This piece carries a servo motor on a cast link of a robot arm and closes the grease space of the reducer behind it. The link offers a flat face with a 70 mm H7 bore, 26 mm deep, and four M8 threads on a 145 mm circle; a grease port of 7 mm enters the bore 7 mm above its floor. The motor has a 130 mm square flange with 9 mm holes on the same circle and a 110 mm pilot, 5 mm long. Its face must stand 12 mm off the link's, because the pinion's length depends on it. The pinion's 38 mm hub runs through the middle at up to 3,000 rpm, and no grease may reach the motor. Two per arm make 600 a year.

Everything that matters here is concentric, so the piece is turned from a slice of 6061 bar and only then milled to a 132 mm square.

One side has a 110 mm recess, 6 mm deep, for the motor's pilot. The other has a spigot, 0.08 mm under the link's bore and 12 mm long, which ends 14 mm above the bore's floor and so clears the grease port, whose edge is at 10.5 mm. The plate between the two faces is 12 mm thick.

Grease has two ways out. A groove in the spigot takes an O-ring against the bore, and a 52 mm seat inside takes a lip seal that runs on the pinion's hub. Under the seal the hole narrows to 42 mm, which leaves a shoulder for it and 2 mm round the hub.

Four 9 mm holes let the motor's own screws pass into the link, so the adapter needs none.

CAD program (CadQuery, mm):

```python
"""Large motor adapter."""

import cadquery as cq

LEAD_IN = 0.5
CLEAR = {3: 3.4, 4: 4.5, 5: 5.5, 6: 6.6, 8: 9, 10: 11}
GROOVE_WIDTH = 3.3
GROOVE_DEPTH = 1.9

# motor
motor_side = 130
motor_corner = 166
motor_pilot = 110
motor_pilot_length = 5
motor_circle = 145
motor_screw = 8

# joint
wall = 26
bore = 70
adapter = 12
hub = 38
seal = 52
motor_face = wall + adapter

SEAL_WIDTH = 7
ADAPTER_SPIGOT = 12
ADAPTER_PLAY = 0.08

c, end = LEAD_IN, wall - ADAPTER_SPIGOT
top, r, floor = motor_face, (bore - ADAPTER_PLAY) / 2, motor_face - motor_pilot_length - 1
side = motor_side + 2

# corners (radius, height)
inside = [
    (motor_pilot / 2 + c, top),
    (motor_pilot / 2, top - c),
    (motor_pilot / 2, floor),
    (seal / 2 + c, floor),
    (seal / 2, floor - c),
    (seal / 2, floor - SEAL_WIDTH - 1),
    (hub / 2 + 2, floor - SEAL_WIDTH - 1),
    (hub / 2 + 2, end),
]
under = [(r - 1, end), (r, end + 1.5), (r, wall), (motor_corner / 2, wall)]
rim = [(motor_corner / 2, top - c), (motor_corner / 2 - c, top)]

groove = (
    cq.Workplane("XY", origin=(0, 0, end + 3))
    .circle(bore)
    .circle(bore / 2 - GROOVE_DEPTH)
    .extrude(GROOVE_WIDTH)
)

plate = (
    cq.Workplane("XZ")
    .polyline(inside + under + rim)
    .close()
    .revolve(360, (0, 0, 0), (0, 1, 0))
    .cut(groove)
    .intersect(cq.Workplane("XY").rect(side, side).extrude(motor_face + 1))
)

screw_holes = (
    cq.Workplane("XY", origin=(0, 0, top))
    .polarArray(motor_circle / 2, 45, 360, 4)
    .circle(CLEAR[motor_screw] / 2)
    .extrude(-adapter)
)

result = plate.cut(screw_holes)
```
